We need 200 a year of the casing that encloses the blades of a turbomolecular pump and carries its inlet. Heights are from the lower joint face.

- The body below has a Ø125.86 spigot and a flat face out to Ø153, with M5 threads on radius 71.5 every 60°. Seal with an O-ring of 2 mm cord round the spigot.
- A stack of Ø125.86 rings reaches 75.6; its Ø119 collar reaches 77.1. Round that lies a rubber ring, 119 inside, 3 mm cord, to be squeezed 0.6.
- Rotor blades of 58 radius spin up to height 82.4 and need 0.7 clearance.
- Inlet face at 119: ISO-K63, 95 outside, 12 thick, 70 bore, held by a bolted collar whose retaining ring sits in the rim.
- A 69.6 mm screen, 0.5 thick, is held by a snap ring of 1.6 mm wire.

High vacuum inside, air outside; the flange is baked at up to 100 °C.

High vacuum rules out paint and pores, so the part is turned from 6061 bar and left bare. The joint register and the stack bore are one Ø126 diameter, turned in one chucking.

The bore ends in a ledge at 78 mm: 75.6 plus the 3 mm ring less 0.6 of squeeze. Above it a 58.7 mm radius gives the blades their 0.7 mm. From 83.5 mm the bore cones in to the 66 mm throat; the cone's wall is 3.6 mm at its thinnest. A step at 110 mm carries the screen, with the snap ring's groove just above.

The O-ring sits in a rebate 1.5 mm deep, squeezed 25% when the faces meet. Six milled pockets give the screw heads flat seats on an 8.5 mm flange, and leave 3.5 mm of wall to the bore. Tall flutes let the screws in.

Six grooves, 3 mm wide and 2.5 mm deep, add surface to shed heat. The rim groove takes the collar's retaining ring, and a 4 mm hole lets it be lifted out.

The model, in FreeCAD:

```python
"""Upper housing."""

import FreeCAD as App
import Part
from FreeCAD import Vector
from math import cos, radians, sin

EDGE = 0.4  # chamfer
SEAL_H = 1.5
SEAL_W = 2.8
CLEAR = {3: 3.4, 4: 4.5, 5: 5.5}  # clearance holes by thread
BODY_R, BODY_H, BODY_Z = 76.5, 20, 55
UPPER_Z = BODY_Z + BODY_H
STACK_FOOT = 26.5
BOLT_D, BOLT_R = 5, 71.5
UPPER_ANGLES = range(0, 360, 60)
UPPER_FLANGE = 8.5
POCKET_W, POCKET_H, POCKET_CORNER = 22, 8, 3
FLUTE_W, FLUTE_L, FLUTE_FILLET = 10, 30, 4
POCKET_BACK = BOLT_R - FLUTE_W / 2
UPPER_H = 119
INLET_R, INLET_T, INLET_BORE_R = 47.5, 12, 35  # ISO-K63, ISO 1609
INLET_BEVEL = 0.8  # on the flange's back
COLLAR_GROOVE_R, COLLAR_GROOVE_DEPTH = 2, 1.5  # for the retaining ring of a bolted collar
PRY_D, PRY_DEPTH, PRY_ANGLE = 4, 4, -30  # the hole by which that ring is lifted out
NECK_R, NECK_H = 45.5, 97  # too wide for a claw groove: the flange is held by its collar
SHOULDER_R, SHOULDER_H = 71.5, 79
SKIRT_R, SKIRT_H, RIM_H, WAIST_R, WAIST_H = 75.5, 15.5, 10, 72.5, 12.5
RIB_GROOVES, RIB_PITCH, RIB_GROOVE_W, RIB_DEPTH = 6, 7.1, 3, 2.5
SCREEN_H, THROAT_R, THROAT_H, CONE_H = 110, 33, 100, 83.5
SCREEN_T = 0.5
SNAP_WIRE = 1.6
SNAP_GROOVE_W = 1.85
SNAP_H = SCREEN_H + SCREEN_T
STAGE_PITCHES = [6.8] * 7 + [9] * 2  # outlet and middle stages, below the inlet stage
SHROUD_R = 58.7
STACK_R = 63
SHEET = 0.5
TOP_RING_H = 3
STACK_GAP = 2.4
STACK_TOP = BODY_Z + STACK_FOOT + sum(STAGE_PITCHES) + SHEET + TOP_RING_H
AXIS = (Vector(0, 0, 0), Vector(0, 0, 1))


def section(profile):
    """Half section through the axis, from (radius, height) corners."""
    points = [Vector(r, 0, z) for r, z in profile]
    return Part.Face(Part.makePolygon(points + points[:1]))


def ring(inner, outer, low, high):
    return section([(inner, low), (outer, low), (outer, high), (inner, high)]).revolve(*AXIS, 360)


def circle_of(radius, angles):
    return [(radius * cos(radians(a)), radius * sin(radians(a))) for a in angles]


UPPER_BOLTS = circle_of(BOLT_R, UPPER_ANGLES)


def screw_pocket():
    """Room for a screw's head on the +x side, standing on z = 0, and the flute by which the screw goes in."""
    length = BODY_R - POCKET_BACK + 1
    half = FLUTE_W / 2
    low = POCKET_H / 2  # the flute starts inside the room for the head
    a = Vector(POCKET_BACK, -half, low)
    b = Vector(POCKET_BACK, -half, FLUTE_L - half)
    tip = Vector(POCKET_BACK, 0, FLUTE_L)
    c = Vector(POCKET_BACK, half, FLUTE_L - half)
    d = Vector(POCKET_BACK, half, low)
    outline = Part.Wire([
        Part.LineSegment(a, b).toShape(),
        Part.Arc(b, tip, c).toShape(),
        Part.LineSegment(c, d).toShape(),
        Part.LineSegment(d, a).toShape(),
    ])
    flute = Part.Face(outline).extrude(Vector(length, 0, 0))
    back_edges = [e for e in flute.Edges
                  if e.CenterOfMass.x < POCKET_BACK + 0.01 and e.CenterOfMass.z > low + 0.01]
    flute = flute.makeFillet(FLUTE_FILLET, back_edges)

    head = Part.makeBox(length, POCKET_W, POCKET_H, Vector(POCKET_BACK, -POCKET_W / 2, 0))
    head = head.makeFillet(POCKET_CORNER, [e for e in head.Edges if e.BoundBox.XLength > 1])
    return head.fuse(flute).removeSplitter()


def skirt_radius(z):
    return SKIRT_R + (SHOULDER_R - SKIRT_R) * (z - SKIRT_H) / (SHOULDER_H - SKIRT_H)


STACK_ROOM_H = STACK_TOP + STACK_GAP - UPPER_Z
RIB_GROOVE_TOPS = [SKIRT_H + RIB_PITCH * (k + 1) for k in range(RIB_GROOVES)]
UPPER_OUTSIDE = [(BODY_R - EDGE, 0), (BODY_R, EDGE), (BODY_R, RIM_H), (WAIST_R, WAIST_H), (WAIST_R, SKIRT_H),
                 (SKIRT_R, SKIRT_H), (SHOULDER_R, SHOULDER_H), (NECK_R, NECK_H), (NECK_R, UPPER_H - INLET_T),
                 (INLET_R - INLET_BEVEL, UPPER_H - INLET_T), (INLET_R, UPPER_H - INLET_T + INLET_BEVEL),
                 (INLET_R, UPPER_H - EDGE), (INLET_R - EDGE, UPPER_H)]
UPPER_INSIDE = [(STACK_R + SEAL_W, 0), (STACK_R + SEAL_W, SEAL_H), (STACK_R + EDGE, SEAL_H), (STACK_R, SEAL_H + EDGE),
                (STACK_R, STACK_ROOM_H), (SHROUD_R, STACK_ROOM_H), (SHROUD_R, CONE_H), (THROAT_R, THROAT_H), (THROAT_R, SCREEN_H)]
INLET_INSIDE = [(INLET_BORE_R, SCREEN_H), (INLET_BORE_R, UPPER_H - EDGE), (INLET_BORE_R + EDGE, UPPER_H)]

pocket, groove_z = screw_pocket(), UPPER_H - INLET_T / 2
housing = section(UPPER_OUTSIDE + (UPPER_INSIDE + INLET_INSIDE)[::-1]).revolve(*AXIS, 360)
for top in RIB_GROOVE_TOPS:
    housing = housing.cut(ring(skirt_radius(top) - RIB_DEPTH, BODY_R, top - RIB_GROOVE_W, top))
housing = housing.cut(ring(THROAT_R, INLET_BORE_R + SNAP_WIRE / 2, SNAP_H, SNAP_H + SNAP_GROOVE_W))
housing = housing.cut(Part.makeTorus(INLET_R - COLLAR_GROOVE_DEPTH + COLLAR_GROOVE_R, COLLAR_GROOVE_R,
                                     Vector(0, 0, groove_z)))
x, y = circle_of(INLET_R - PRY_DEPTH, [PRY_ANGLE])[0]
housing = housing.cut(Part.makeCylinder(PRY_D / 2, PRY_DEPTH + 1, Vector(x, y, groove_z), Vector(x, y, 0)))
pocket.translate(Vector(0, 0, UPPER_FLANGE))
for a in UPPER_ANGLES:
    housing = housing.cut(pocket.rotated(*AXIS, a))
for x, y in UPPER_BOLTS:
    housing = housing.cut(Part.makeCylinder(CLEAR[BOLT_D] / 2, UPPER_FLANGE, Vector(x, y, 0)))

result = housing.removeSplitter()
Part.show(result)
```
